Cover for an opening in the back of a robot's cab. Datum is the opening's centre. The opening is 300 x 156 mm in a 1.5 mm steel wall. M4 nuts sit in the wall at 91 mm above and below centre, at 0, 81.5 and 163 mm to both sides, and also at 163 mm on the centre line. A soft seal, held to a 2 mm gap at each screw, lies between.

The cover carries two axial fans on its inside: 80 mm square, 76.4 mm duct, holes on a 71.5 mm square. Each has a 92 mm square rain filter outside, on the same screws. It also carries an emergency stop button with a 22 mm thread and a 30 mm head, which people must find and hit without fumbling. Allow 50 N on it. Outdoors; 40 a year.

The cover is a flat plate, 350 x 206 mm, so it laps the opening by 25 mm on every side. The screw line is 12 mm from its edge. With screws at most 91 mm apart, 1.5 mm steel keeps the soft seal evenly pressed.

The button goes in the middle, in a 22.3 mm hole, and the fans 95 mm to each side. That leaves 34 mm between the button's head and each filter, enough for fingers. The fans' outer edges are at 135 mm and pass the opening at 150. Air holes are 76 mm, just inside the fans' ducts.

Taken as a simple strip between the screw rows, 50 N on the button bends the 114 mm wide web between the air holes. 50 x 182/4 is 2.3 N m, or about 66 MPa beside the button's hole.

DC01 sheet, cut by laser, is enough. The edges are broken by hand before painting, since people will hold it.

CAD program (CadQuery, mm):

```python
"""Hatch."""

import cadquery as cq

SKIN = 1.5
HATCH = (350, 206)
HATCH_SCREWS = (326, 182)
FAN_X = 95
FAN_S = 80  # side of the square frame
FAN_P = 71.5  # pitch of the four screw holes
CLEAR = {3: 3.4, 4: 4.5, 5: 5.5, 6: 6.6, 8: 9, 10: 11}
BUTTON_HOLE = 22.3
SIDES = (1, -1)


def grid(w, h, at=(0, 0)):
    return [(at[0] + i * w / 2, at[1] + j * h / 2) for i in SIDES for j in SIDES]


HATCH_BOLTS = [(x * HATCH_SCREWS[0] / 2, y * HATCH_SCREWS[1] / 2) for x in (-1, -0.5, 0, 0.5, 1) for y in (-1, 0, 1) if y or abs(x) == 1]

plate = (
    cq.Workplane("XY")
    .box(*HATCH, SKIN, centered=(True, True, False))
    .edges("|Z")
    .fillet(10)
    .faces(">Z")
    .workplane(origin=(0, 0, 0))
    .pushPoints(HATCH_BOLTS + [p for s in SIDES for p in grid(FAN_P, FAN_P, (s * FAN_X, 0))])
    .hole(CLEAR[4])
    .pushPoints([(0, 0)])
    .hole(BUTTON_HOLE)
    .pushPoints([(s * FAN_X, 0) for s in SIDES])
    .hole(FAN_S - 4)
)

result = plate
```
